Three of these idler gears run between the sun and the fixed ring of a small 3:1 reducer, which makes 3,000 a year. Datum: the gear's own axis.

- Sun: 36 teeth, module 0.6, 20°, no shift, axis 16.2 mm away.
- Ring: 72 internal teeth of the same module, on the sun's axis. Its two pilots have 0.03 mm of clearance each, and this must not jam the meshes.
- Sun and ring teeth are each thinned by 0.015 mm. Each mesh may have 0.06 mm of backlash.
- Pin: 3 mm m6, hardened, through the middle. A needle cage 3 x 5 x 7 mm runs on it, directly in the gear.
- Two bronze washers close the ends, each with a hub 5.04 mm in diameter and 1.4 mm long pressed into the bore, and a 0.5 mm flange.
- The carrier's window is 11.2 mm high.
- Load: 46 N at each mesh at the peak, 93 N on the pin. Speed on the pin: 4,000 rpm. Greased for life.

The centre distance fixes 18 teeth: 0.6 x (36 + 18)/2 = 16.2 mm. The width is 10 mm. It holds the 7 mm cage and two 1.4 mm hubs with 0.2 mm to spare, and with both washer flanges it leaves 0.2 mm of float in the window.

The bore is also the needles' outer track, so it must be as hard as a bearing ring. I use 16MnCr5, turned, hobbed and case hardened. The bore is then ground to 5.01 mm, which keeps the needles free on an m6 pin, and both faces are ground too. Between the track and the tooth roots 2.1 mm of metal remains.

The teeth stay as hardened. They are thinned by 0.045 mm, so each mesh has the allowed 0.06 mm, and the pilots' clearance is taken up there. One end of the teeth is chamfered to slide into mesh.

The part in CadQuery (millimetres):

```python
"""Planet."""

from math import acos, cos, degrees, pi, radians, sin, tan
import cadquery as cq

LEAD = 0.5  # chamfer at one end of the teeth
MOUTH = 0.3  # countersink of holes
PRESSURE_ANGLE = 20
PLANET_MODULE = 0.6
PLANET_TEETH = 18
PLANET_W = 10
PLANET_BORE = 5
PLANET_TRACK_D = PLANET_BORE + 0.01  # ground H6, so that the needles keep their play on an m6 pin
PLANET_BACKLASH = 0.045  # taken off each planet, whose meshes also take up the play of the ring gear's two pilots


def polar(r, angle):
    return r * cos(radians(angle)), r * sin(radians(angle))


def pitch_radius(module, teeth):
    return module * teeth / 2


def tip_diameter(module, teeth):
    return 2 * (pitch_radius(module, teeth) + module)


def involute_teeth(module, teeth, backlash, addendum=1, dedendum=1.25):
    """Transverse section of an involute gear, with a tooth on +X."""
    pitch = pitch_radius(module, teeth)
    alpha = radians(PRESSURE_ANGLE)
    base, root, tip = pitch * cos(alpha), pitch - module * dedendum, pitch + module * addendum
    half = pi / 2 / teeth - backlash / 2 / pitch + tan(alpha) - alpha
    start = max(base, root)
    radii = [start + (tip - start) * share for share in (0, 0.15, 0.4, 0.7, 1)]
    flank = [(r, degrees(half - tan(acos(base / r)) + acos(base / r))) for r in radii]
    step, foot = 360 / teeth, flank[0][1]
    outline = cq.Workplane("XY").moveTo(*polar(root, -foot))
    for k in range(teeth):
        middle = k * step
        if root < base:
            outline = outline.lineTo(*polar(base, middle - foot))
        outline = (
            outline.spline([polar(r, middle - angle) for r, angle in flank[1:]], includeCurrent=True)
            .threePointArc(polar(tip, middle), polar(tip, middle + flank[-1][1]))
            .spline([polar(r, middle + angle) for r, angle in flank[-2::-1]], includeCurrent=True)
        )
        if root < base:
            outline = outline.lineTo(*polar(root, middle + foot))
        outline = outline.threePointArc(
            polar(root, middle + step / 2), polar(root, middle + step - foot)
        )
    return outline.close()


def tooth_lead_in(tip, z, way):
    """What a chamfer takes off the teeth at the end z, which looks up (1) or down (-1), so that they slide into mesh."""
    return (
        cq.Workplane("XZ")
        .polyline([(tip / 2 - LEAD, z), (tip / 2 + LEAD, z), (tip / 2 + LEAD, z - way * 2 * LEAD)])
        .close()
        .revolve(360, (0, 0, 0), (0, 1, 0))
    )


planet = (
    involute_teeth(PLANET_MODULE, PLANET_TEETH, PLANET_BACKLASH)
    .extrude(PLANET_W)
    .cut(tooth_lead_in(tip_diameter(PLANET_MODULE, PLANET_TEETH), 0, -1))
    .faces(">Z")
    .workplane(origin=(0, 0, PLANET_W))
    .hole(PLANET_TRACK_D)
    .edges("%CIRCLE")
    .edges(cq.selectors.RadiusNthSelector(0))
    .chamfer(MOUTH)
)

result = planet
```
